An arm must turn the cranked axle that lifts one wheel of a toy plow.

Datum: the axle's axis, and the plane of the arm's back, square to it. The axle is a 4 mm rod. It leaves the axis 4.5 mm in front of that plane, and its crank slants out to a point 29.4 mm from the axis and 22 mm in front. The arm has to hold the crank so that it can't slip round; the axle is threaded in after the arm is in place.

A link works the arm through a rivet with a 3.5 mm shoulder, 20.4 mm from the axis and 102° round from the crank's direction. The rivet allows 1.5 mm of thickness, and the link's plate moves just in front.

The wheel puts up to 10 N on the crank's end. Painted, used in sand. We build 50,000 a year.

The wheel can put 10 x 29.4 = 294 N·mm on the axle. A round hole can't pass that on, so the arm also grips the crank.

It is 1.5 mm S355 strip, with limbs 8 mm wide. The flat part has a 4.1 mm hole for the axle and a 3.7 mm hole for the rivet's shoulder, with a bend in its outline between them.

A tongue is bent up by 31° to run along the slanting crank. Its end is bent square to the crank and is a fork round the rod. The fork sits 12.5 mm from the axis, so it carries 294 / 12.5 = 24 N, on prongs 2 mm wide beside the rod.

The fork is made open, 4.3 mm wide, so the axle can be threaded in. Then the prongs are crimped to a 3 mm mouth, which the 4 mm rod can't leave. The tongue leaves the flat part at a right angle, so the blank is an L of about 35 x 28 mm, and takes strip about 31 mm wide. Pierced, notched to that outline, bent twice and cut off, it needs no trimming.

The model, in CadQuery:

```python
"""Furrow arm. Its tongue runs along the axle's crank, and ends in a fork whose prongs are crimped round it."""

from math import atan2, cos, degrees, radians, sin, tan
import cadquery as cq

T = 1.5  # sheet of frame, levers and arms
HARD_R = 2.3  # inside the bends of half-hard strip
AXLE = 4
BORE_PLAY = 0.3
BEARING = AXLE + BORE_PLAY
SHOULDER = 3.5
SHOULDER_HOLE = SHOULDER + 0.2
SPACING = 25.5
FURROW_AXLE = cq.Vector(12, -0.5)
WHEEL = cq.Vector(37, -16)
FURROW_WHEEL_Y = -32.5
BOSS_H = 4
END_PLAY = 0.4
TIP = 3
ARM_R = 4
CRANK_PIN, LINK_LENGTH, LINK_ANGLE = cq.Vector(-8.5, 8.5), 24, 13.5
FURROW_ANGLE = 18
FURROW_PIN = cq.Vector(5.3, 3.1)  # drives the furrow arm, well off dead centre
FURROW_KNEE, FORK_MOUTH = cq.Vector(0, 13), 3  # of the furrow arm


def polar(length, angle):
    return cq.Vector(length * cos(radians(angle)), length * sin(radians(angle)))


def heading(v):
    return degrees(atan2(v.y, v.x))


def turned(v, angle):
    return polar(v.Length, heading(v) + angle)


FURROW_PIVOT = CRANK_PIN + polar(LINK_LENGTH, LINK_ANGLE)
FURROW_EYE = FURROW_PIVOT + turned(FURROW_PIN, FURROW_ANGLE)
FURROW_THROW = WHEEL - FURROW_AXLE
FURROW_ARM_Y = -1.5  # the arm's back, measured across the plow
STUB = BOSS_H + END_PLAY  # from a wheel's middle to what keeps it on
FURROW_AXLE_PATH = [(0, SPACING + T + 3, 0), (0, -6, 0), (FURROW_THROW.Length, FURROW_WHEEL_Y + 9, 0), (FURROW_THROW.Length, FURROW_WHEEL_Y - STUB - TIP, 0)]


def rounded(plane, *corners):
    """A closed outline through corners (x, y, radius), the first of them sharp."""
    p = [cq.Vector(x, y) for x, y, _ in corners]
    path = cq.Workplane(plane).moveTo(p[0].x, p[0].y)
    for before, corner, after, (_, _, r) in zip(p, p[1:], p[2:] + p[:1], corners[1:]):
        a, b = (corner - before).normalized(), (after - corner).normalized()
        setback = r * tan(a.getAngle(b) / 2)
        start, end = corner - a * setback, corner + b * setback
        path = path.lineTo(start.x, start.y)
        if r:
            path = path.tangentArcPoint(end, relative=False)
    return path.close()


def mirrored(half):
    return [*half, *[(x, -y, r) for x, y, r in reversed(half)]]


def folded(*points, radius, t=T):
    """The corners of a sheet's section that is bent to the left along this centre line."""
    p = [cq.Vector(q) for q in points]
    along = [(b - a).normalized() for a, b in zip(p, p[1:])]
    normals = [cq.Vector(-d.y, d.x) for d in along]
    mitres = [(m + n) * (1 / (1 + m.dot(n))) for m, n in zip(normals, normals[1:])]
    across = [normals[0], *mitres, normals[-1]]
    radii = [0, *[radius] * len(mitres), 0]
    left, right = [], []
    for q, m, r in zip(p, across, radii):
        inner, outer = q + m * (t / 2), q - m * (t / 2)
        left.append((inner.x, inner.y, r - t / 2 if r else 0))
        right.append((outer.x, outer.y, r + t / 2 if r else 0))
    return left + right[::-1]


closed = True

(_, knee, _), (throw, heel, _) = FURROW_AXLE_PATH[1:3]
slope = degrees(atan2(knee - heel, throw))
eye = turned(FURROW_EYE - FURROW_AXLE, -heading(FURROW_THROW))
root = cq.Vector(7.5, T / 2)
corner = root + polar(10, slope)
rod = (cq.Vector(0, FURROW_ARM_Y - knee) - root).dot(polar(1, slope + 90))
fork = cq.Plane(
    origin=(corner.x, 0, corner.y),
    xDir=(-sin(radians(slope)), 0, cos(radians(slope))),
    normal=(cos(radians(slope)), 0, sin(radians(slope))),
)
slot, mouth, tip = (AXLE, FORK_MOUTH, ARM_R - 0.8) if closed else (BEARING, BEARING, ARM_R)

tongue = rounded(
    "XZ", *folded((0, T / 2), root, corner, corner + polar(3.5, slope + 90), radius=HARD_R + T / 2)
).extrude(ARM_R, both=True)

prongs = (
    rounded(fork, *mirrored([
        (3.5, ARM_R, 0),
        (rod + 0.5, ARM_R, 3 * closed),
        (rod + 3.2, tip, 0.6),
        (rod + 3.2, mouth / 2, 0.6),
        (rod, mouth / 2, 0),
    ]))
    .extrude(T / 2, both=True)
    .cut(cq.Workplane(fork).center(rod, 0).circle(slot / 2).extrude(T, both=True))
)

arm = (
    rounded("XY", *folded((0, 0), FURROW_KNEE, eye, t=2 * ARM_R, radius=12))
    .extrude(T)
    .union(cq.Workplane("XY").pushPoints([(0, 0), (eye.x, eye.y)]).circle(ARM_R).extrude(T))
    .union(tongue)
    .union(prongs)
)
arm = arm.edges("|Z").edges(cq.selectors.NearestToPointSelector((ARM_R, ARM_R, T / 2))).fillet(2.4)
arm = arm.cut(cq.Workplane("XY").circle((AXLE + 0.1) / 2).extrude(T, both=True))
arm = arm.cut(cq.Workplane("XY").center(eye.x, eye.y).circle(SHOULDER_HOLE / 2).extrude(T, both=True))

result = arm
```
